Six encoder leads enter a plastic cover through one long window. Something must close the window round them.

- The window is 108 by 18 mm with 4 mm corners, in a wall 2 mm thick.
- The leads cross it on its long centre line, 18 mm apart and symmetrical about the middle. From one end their diameters are 6, 6, 5, 5, 4 and 4 mm.
- Every lead already has its plug, which is larger than the lead.
- It must go in and come out by hand from outside, without tools, when the battery behind the cover is changed.
- Dust and splashed water are to be kept out, to IP54.
- The arm shakes, and the part must not work loose.
- 400 are needed each year.

Closing a window round six leads of three sizes, by hand, calls for soft rubber. I press it from NBR in a single-cavity mould. A knife slit to each hole then lets it go round leads that already have plugs.

From outside inwards it has three steps. A lip of 112 by 22 mm, 3 mm thick, covers the window's edge by 2 mm all round. A neck 2 mm long fills the wall's thickness. It is 0.3 mm larger than the window on every side, so it is squeezed and closes the slits too. Behind the wall, a tapered nose 3 mm long leads it in.

Two barbs, 36 mm either side of the middle and 10 mm long, reach 1 mm behind both long edges. That holds it against shaking, yet a thumb can pull it out, and so low a barb also strips from the mould. The six holes match their leads' diameters.

The part in build123d (millimetres):

```python
"""Lead grommet."""

import math
from collections import namedtuple
from build123d import *

LEAD_IN = 0.8
PITCH = {2: 0.4, 3: 0.5, 4: 0.7, 5: 0.8, 6: 1, 8: 1.25, 10: 1.5, 14: 2, 16: 2}
TAP_DRILL = {2: 1.6, 3: 2.5, 4: 3.3, 5: 4.2, 6: 5, 8: 6.8, 10: 8.5, 14: 12, 16: 14}
COUNTERSINK = 13.6  # for ISO 10642 M6
POINT = math.tan(math.radians(31)) / 2  # a drill's point, per mm of diameter
PORT_DRILL = 9
PORT_THREAD = 11


def joined(spans):
    """The face inside straight spans, each led into the next by a tangent arc."""
    edges = []
    for (a, b), (c, _) in zip(spans, spans[1:] + spans[:1]):
        edges.append(Edge.make_line(a, b))
        if (c - b).length > 1e-6:
            edges.append(Edge.make_tangent_arc(b, b - a, c))
    return Face(Wire(edges))


def outline(*points):
    """A polygon through (x, y), or (x, y, r) where the corner is rounded."""
    tips, ends = [Vector(p[:2]) for p in points], []
    for k, p in enumerate(points):
        back, on = (tips[k - 1] - tips[k]).normalized(), (tips[(k + 1) % len(tips)] - tips[k]).normalized()
        cut = p[2] / math.tan(math.radians(back.get_angle(on)) / 2) if len(p) > 2 else 0
        ends.append((tips[k] + back * cut, tips[k] + on * cut))
    return joined([(a[1], b[0]) for a, b in zip(ends, ends[1:] + ends[:1])])


def panel(x0, x1, y0, y1, r=0):
    return outline(*((x, y, r) for x, y in ((x0, y0), (x1, y0), (x1, y1), (x0, y1))))


def square(width, height, r=0, x=0, y=0):
    return panel(x - width / 2, x + width / 2, y - height / 2, y + height / 2, r)


def level(z):
    return Plane.XY.offset(z)


def front(x, y=0, z=0):
    """A face that looks along x; its axes are y and z."""
    return Plane((x, y, z), (0, 1, 0), (1, 0, 0))


def prism(plane, face, length, draft=0, edge=0, mode=Mode.ADD):
    """Extrudes a face from a plane, against its normal if length is negative; it narrows by draft, and edge rounds its end."""
    if length < 0:
        plane, face = Plane(plane.origin, plane.x_dir, -plane.z_dir), face.mirror(Plane.XZ)
    with BuildPart(mode=Mode.PRIVATE) as tool:
        extrude(face if face.normal_at().Z > 0 else -face, abs(length), taper=draft)
        if edge:
            fillet(tool.faces().sort_by(Axis.Z)[-1].edges(), edge)
    solid = Location(plane) * tool.solid()
    return solid if mode == Mode.PRIVATE else add(solid, mode=mode)


Holes = namedtuple("Holes", "name kind face spots d depth above", defaults=(0,))


def pilot_depth(h):
    return h.depth + (3 * PITCH[h.d] if h.kind == "blind tap" else 1 if h.kind == "blind ream" else 0)


def ream_drill(d):
    return round(round(d * 2) / 2 - (0.2 if d < 13 else 0.5), 1)


def hole_profile(h):
    r, top = h.d / 2, h.above + 0.5
    wall = [(r, top), (r, -h.depth), (0, -h.depth)]
    if h.kind == "blind":
        wall[-1] = (0, -h.depth - POINT * h.d)
    elif h.kind in ("blind tap", "blind ream"):
        core = TAP_DRILL[h.d] if h.kind == "blind tap" else ream_drill(h.d)
        wall[-1:] = [(core / 2, -h.depth), (core / 2, -pilot_depth(h)), (0, -pilot_depth(h) - POINT * core)]
    elif h.kind == "full ream":
        wall[-1:] = [(ream_drill(h.d) / 2, -h.depth), (0, -h.depth - POINT * ream_drill(h.d))]
    elif h.kind == "port":
        wall[1:] = [(r, -PORT_THREAD), (PORT_DRILL / 2, -PORT_THREAD), (PORT_DRILL / 2, -h.depth), (0, -h.depth - POINT * PORT_DRILL)]
    elif h.kind == "seat":
        wall[:1] = [(r + LEAD_IN, top), (r + LEAD_IN, 0), (r, -LEAD_IN)]
    elif h.kind == "countersink":
        wall[:1] = [(COUNTERSINK / 2, top), (COUNTERSINK / 2, 0), (r, r - COUNTERSINK / 2)]
    return [(0, top), *wall]


def cut(*sets):
    """Cuts sets of holes into the part that is being built."""
    for h in sets:
        tool = Solid.revolve(Plane.XZ * outline(*hole_profile(h)), 360, Axis.Z)
        add([Location(h.face) * Pos(*spot) * tool for spot in h.spots], mode=Mode.SUBTRACT)


OUTLETS = [(45 - 18 * k, 22) for k in range(6)]
OUTLET_LEADS = (6, 6, 5, 5, 4, 4)
TUB_WALL = 2
LEAD_WINDOW = (108, 18, 4)
WINDOW_FLANGE, WINDOW_LIP, WINDOW_SQUEEZE, WINDOW_BARB = 3, 2, 0.3, (10, 1, 3)  # the last: length, overhang and height of a barb


def add_lead_holes(leads, top, length):
    cut(*(Holes("cable", "drill", level(top), [(x, y)], d, length + 1) for x, y, d in leads))


window = LEAD_WINDOW
leads = [(x, 0, d) for (x, _), d in zip(OUTLETS, OUTLET_LEADS)]
barbs = [way * LEAD_WINDOW[0] / 3 for way in (1, -1)]

(wide, high, r), (length, over, rise) = window, WINDOW_BARB
behind, edge = WINDOW_FLANGE + TUB_WALL, high / 2
with BuildPart() as grommet:
    for more, thick in ((WINDOW_LIP, WINDOW_FLANGE), (WINDOW_SQUEEZE, behind)):
        prism(Plane.XY, square(wide + 2 * more, high + 2 * more, r + more), thick)
    prism(level(behind), square(*window), rise, 15)
    for x in barbs:
        prism(front(x - length / 2, 0, behind), outline((edge + over, 0), (edge - 0.5, rise), (0.5 - edge, rise), (-edge - over, 0)), length)
    add_lead_holes(leads, behind + rise, behind + rise)

result = grommet.part
```
